- One lies at each end of a motor's rotor. Metal is drilled out of it to balance the rotor, each rotor in its own places.
- 40,000 a year, two per motor; one shape should serve both ends.
- Shaft: knurled seat 9 mm across; in front it ends at a 10 mm collar.
- The disc lies close to the ends of four strong magnets, which reach radius 13.1 mm, and must not draw off their flux.
- Round magnets and discs goes a sleeve with a 26.5 mm bore, glued on.
- At the rear, two 1.9 mm pegs pass through at radius 7.4 mm, 180° apart, into 2 mm holes of the core, which alone set their angle.
- Sensors stand 3.7 mm behind the core's rear face.
- Up to 4,700 rpm.

Steel would short-circuit the magnets' ends, so the disc is brass. It is also dense: a 2 mm hole drilled 1 mm deep at radius 11.5 takes away 0.027 g, or 0.3 g·mm.

- At 26 mm across it puts metal as far out as the sleeve allows, with 0.25 mm a side for glue.
- It is 1.5 mm thick, enough to drill into without reaching the magnets, and stays 2.2 mm from the sensors. The holes are sunk 1 mm with a flat-ended cutter, which leaves 0.5 mm of brass; an ordinary 118° drill point would run 0.6 mm deeper and come through. At radius 11.5 the cutter passes 0.5 mm clear of the 20 mm magnet ring for the sensors, which is already behind the rear disc when the rotor is balanced.
- The 8.9 mm bore presses on the knurl, and the collar stops the front disc.
- Its two holes are 2.2 mm, wider than the core's, so the pegs take their angle from the core and not from the disc.
- Both ends use the same flat blank, pierced and blanked in one die.

The part in CadQuery (millimetres):

```python
"""Balance disc."""

import cadquery as cq

SEAT_D = 9
KNURL_GRIP = 0.1
INDEX_ANGLES, INDEX_R = (0, 180), 7.4  # the two holes that the pegs pass through
DISC_HOLE = 2.2
DISC_D, DISC_T = 26, 1.5

CORE_BORE = SEAT_D - KNURL_GRIP


def ring(d, bore, length):
    return cq.Workplane("XY").circle(d / 2).circle(bore / 2).extrude(length)


index_holes = (
    cq.Workplane("XY")
    .polarArray(INDEX_R, INDEX_ANGLES[0], 360, len(INDEX_ANGLES))
    .circle(DISC_HOLE / 2)
    .extrude(DISC_T)
)

disc = ring(DISC_D, CORE_BORE, DISC_T).cut(index_holes)

result = disc
```
